This part carries the lower lapping plate on its shaft; we need 60 a year. Heights are from the top of the shaft's flange.

- Flange: 159.94 mm across, six M10 threads on a 132 mm circle.
- Plate: 610 mm, bore 190 mm, underside at 52 mm, lying loose. Three 12.5 mm holes on a 560 mm circle, 14 mm deep, take its drive.
- Through the middle runs the sun shaft, with a 75 x 95 x 10 mm seal to be housed here. The sun gear's skirt, 116 mm inside and 128 mm outside, comes down to 38 mm.
- Below, a bowl's lip, 175 to 185 mm across, moves with its top between -7 and 18 mm; the bowl's floor rises to -15 mm.

Alumina slurry falls through the plate's bore and must drain outside that lip. Load: 1,500 N on the work, 540 N of plate, and 90 N·m.

Plate and work press with 2,040 N, well outside the 160 mm flange, and wafers need a stiff seat. I cast a ribbed disc in GJL-300: a 590 mm seat on a 16 mm web, with a 25 mm rim and twelve ribs that deepen toward the hub. Ribs and bays stay as cast; the seat is turned, and the recess over the flange ground.

Slurry collects in a dish of 234 mm, 17 mm deep. A 108 mm neck in its middle holds the seal above the liquid, inside the sun gear's skirt. Six 14 mm drains open outside a skirt of 200 mm, which still overlaps the bowl's lip by 3 mm when that is lowest.

The weakest section is the dish's 8 mm floor at the hub. If it took all the bending, 2,040 N x 115 mm over 534 mm of circumference would give 41 MPa.

Three reamed holes hold the plate's drive pins.

Three M8 threads in the dish, 19 mm deep on a 148 mm circle, take lifting eyes. An M8 eye bolt (DIN 580) sweeps 18 mm round its axis as it is screwed in, and has 20 mm to the neck; an M12 eye sweeps 27 mm, and would foul the neck by 7 mm. Three M8 eyes carry the casting's 44 kg with ease.

CAD program (build123d, mm):

```python
"""Plate support. Slurry from the plate's bore leaves the dish outside the skirt."""

from math import copysign, cos, dist, radians, sin, tan
from build123d import *

IRON_FIT = 0.01  # a hole in cast iron is so much under its dowel
EDGE = 0.5
DRAFT, CAST_R, RIB_FILLET = 2, 4, 3  # on faces that stay as cast
G14, G38 = 13.2, 16.7  # pipe threads G1/4 and G3/8
PITCH = {3: 0.5, 4: 0.7, 5: 0.8, 6: 1, 8: 1.25, 10: 1.5, 12: 1.75, 16: 2, 20: 2.5, 24: 2, 25: 1.5, 40: 1.5, 45: 1.5, 55: 2, 68: 1.5, 110: 2, 120: 2, G14: 1.337, G38: 1.337}
THREAD_L = {5: 14, 6: 15, 8: 19, 10: 20, 12: 24, 16: 35, 24: 38}  # of blind threads
CLEAR = {3: 3.4, 4: 4.5, 5: 5.5, 6: 6.6, 8: 9, 10: 11, 12: 13.5, 16: 17.5}
SINK = {4: (8, 4.5), 5: (10, 5.5), 6: (11, 6.5), 8: (15, 9), 10: (18, 11), 12: (20, 13)}  # counterbores
SUN_SEAL = (75, 95, 10)
CUT = Mode.SUBTRACT


def polar(r, angle):
    return r * cos(radians(angle)), r * sin(radians(angle))


def circle_of(count, r, start=0):
    return [polar(r, start + 360 * k / count) for k in range(count)]


FLANGE_TOP_Z = 845
FLANGE_D = 160
FLANGE_SCREWS, SUPPORT_EYES = circle_of(6, 66, 30), circle_of(3, 74)  # an M8 eye clears the neck as it is screwed in
PLATE_T = 30
WORK_Z = 927
DRIVE_PINS = circle_of(3, 280)
DRIVE_PIN = 12
DRIVE_PIN_L = 30
DRIVE_PIN_PROUD = 12
SUPPORT_D, DISH_D, SUPPORT_Z, DISH_Z, SUPPORT_TOP_Z = 590, 234, 872, 880, WORK_Z - PLATE_T
SUPPORT_WEB, SUPPORT_BAY, SUPPORT_RIBS, DRAINS, DRAIN_BORE = 16, (172, 262), 12, circle_of(6, 109), 14  # the web thins between two radii
SUPPORT_BORE, SUPPORT_NECK, SUPPORT_HUB, SUPPORT_SKIRT, SKIRT_T = 84, 108, 170, 200, 5
RIB_T = 12


def outline(points, plane=Plane.XY):
    """A polygon; a third number rounds that corner."""
    with BuildSketch() as sketch:
        Polygon(*[p[:2] for p in points], align=None)
        for p in points:
            if len(p) > 2 and p[2]:
                fillet(sketch.vertices().sort_by_distance((p[0], p[1], 0))[0], p[2])
    return plane * sketch.sketch


def both_sides(half):
    """An outline from its half on +X."""
    return half + [(-p[0], *p[1:]) for p in half[::-1]]


def rounds(d, start, end, places=((0, 0),), plane=Plane.XY, mode=Mode.ADD):
    with Locations(*[plane.location * Pos(*p, (start + end) / 2) for p in places]):
        Cylinder(d / 2, abs(end - start), mode=mode)


def holes(d, start, end, places=((0, 0),), plane=Plane.XY):
    rounds(d, start, end, places, plane, CUT)


def counterbored(size, face, far, places, plane=Plane.XY):
    d, depth = SINK[size]
    holes(CLEAR[size], face, far, places, plane)
    holes(d, face, face + copysign(depth, far - face), places, plane)


def drilled(steps, face, places=((0, 0),), plane=Plane.XY):
    """Blind holes from face, in steps of (diameter, as far as), that end in the drill's point."""
    starts, (last, floor) = [face] + [z for d, z in steps], steps[-1]
    wall = [(d / 2, z) for (d, end), start in zip(steps, starts) for z in (start, end)]
    with BuildPart() as tool:
        revolve(outline([(0, face), *wall, (0, floor + copysign(0.3 * last, floor - face))], Plane.XZ), Axis.Z)
    with Locations(*[plane.location * Pos(*p) for p in places]):
        add(tool.part, mode=CUT)


def core_hole(size):
    return round(size - PITCH[size], 1)


def tapped(size, face, end, places=((0, 0),), plane=Plane.XY):
    """Blind threads from face to end, with the core hole drilled two and a half pitches further."""
    drilled([(size, end), (core_hole(size), end + copysign(2.5 * PITCH[size], end - face))], face, places, plane)


def turned(profile, edge=EDGE, mode=Mode.ADD, leads=None):
    """Revolves (radius, height) points about Z, with the square outer corners chamfered; leads gives single points a chamfer of their own."""
    ring = [Vector(p[0], p[1]) for p in profile]
    hand = sum(a.cross(b).Z for a, b in zip(ring, ring[1:] + ring[:1]))
    points = []
    for k, p in enumerate(ring):
        come, go = p - ring[k - 1], ring[(k + 1) % len(ring)] - p
        room, lead = min(come.length, go.length), (leads or {}).get(profile[k])
        size = edge * (room > 2.5 * edge) if lead is None else room if room < 1.2 * lead else lead
        if size and p.X > 0 and len(profile[k]) == 2 and abs(come.dot(go)) < 1e-6 and come.cross(go).Z * hand > 0:
            points += [tuple(p - come.normalized() * size)[:2], tuple(p + go.normalized() * size)[:2]]
        else:
            points.append(profile[k])
    revolve(outline([p for k, p in enumerate(points) if dist(p[:2], points[k - 1][:2]) > 1e-6], Plane.XZ), Axis.Z, mode=mode)


def ribs(count, start, toe, root):
    """Cast ribs that hang from the line root to the line toe, each two (radius, height) points, with draft, a round edge and fillets."""
    with BuildPart() as rib:
        ends = [(r, low, high, RIB_T / 2 + (high - low) * tan(radians(DRAFT))) for (r, low), (_, high) in zip(toe, root)]
        loft([outline(both_sides([(RIB_T / 2, low, CAST_R), (half, high)]), Plane.YZ.offset(r)) for r, low, high, half in ends], ruled=True)
    with PolarLocations(0, count, start):
        add(rib.part)
    fillet(edges(Select.NEW), RIB_FILLET)


def support_body():
    """z = 0 lies on the shaft's flange. The ribbed underside stays as cast."""
    under, dish, top = (z - FLANGE_TOP_Z for z in (SUPPORT_Z, DISH_Z, SUPPORT_TOP_Z))
    bore, seal, neck, spigot, hub, skirt, r = (d / 2 for d in (SUPPORT_BORE, SUN_SEAL[1], SUPPORT_NECK, FLANGE_D, SUPPORT_HUB, SUPPORT_SKIRT, SUPPORT_D))
    (near, far), web, lip = SUPPORT_BAY, top - SUPPORT_WEB, top - 2
    turned([(bore, 0), (spigot, 0), (spigot, -5), (hub, -5), (hub, under), (skirt - SKIRT_T, under), (skirt - SKIRT_T, -10), (skirt, -10), (skirt + 1.5, under, CAST_R),
            (near, under, CAST_R), (near + 9, web, CAST_R), (far - 9, web, CAST_R), (far, under, CAST_R), (r, under), (r, top),
            (DISH_D / 2, top), (DISH_D / 2, dish), (neck, dish), (neck, lip), (seal, lip), (seal, lip - SUN_SEAL[2]), (bore, lip - SUN_SEAL[2])])
    ribs(SUPPORT_RIBS, 180 / SUPPORT_RIBS, [(skirt - 2, -2), (far + 4, under + 4)], [(skirt - 2, dish - 2), (far + 4, top - 2)])


under, dish, top = (z - FLANGE_TOP_Z for z in (SUPPORT_Z, DISH_Z, SUPPORT_TOP_Z))
with BuildPart() as part:
    support_body()
    counterbored(10, dish, 0, FLANGE_SCREWS)
    holes(DRAIN_BORE, under - CAST_R, dish, DRAINS)
    holes(DRIVE_PIN - IRON_FIT, top + DRIVE_PIN_PROUD - DRIVE_PIN_L, top, DRIVE_PINS)
    tapped(8, dish, dish - THREAD_L[8], SUPPORT_EYES)  # for lifting eyes

result = part.part
```
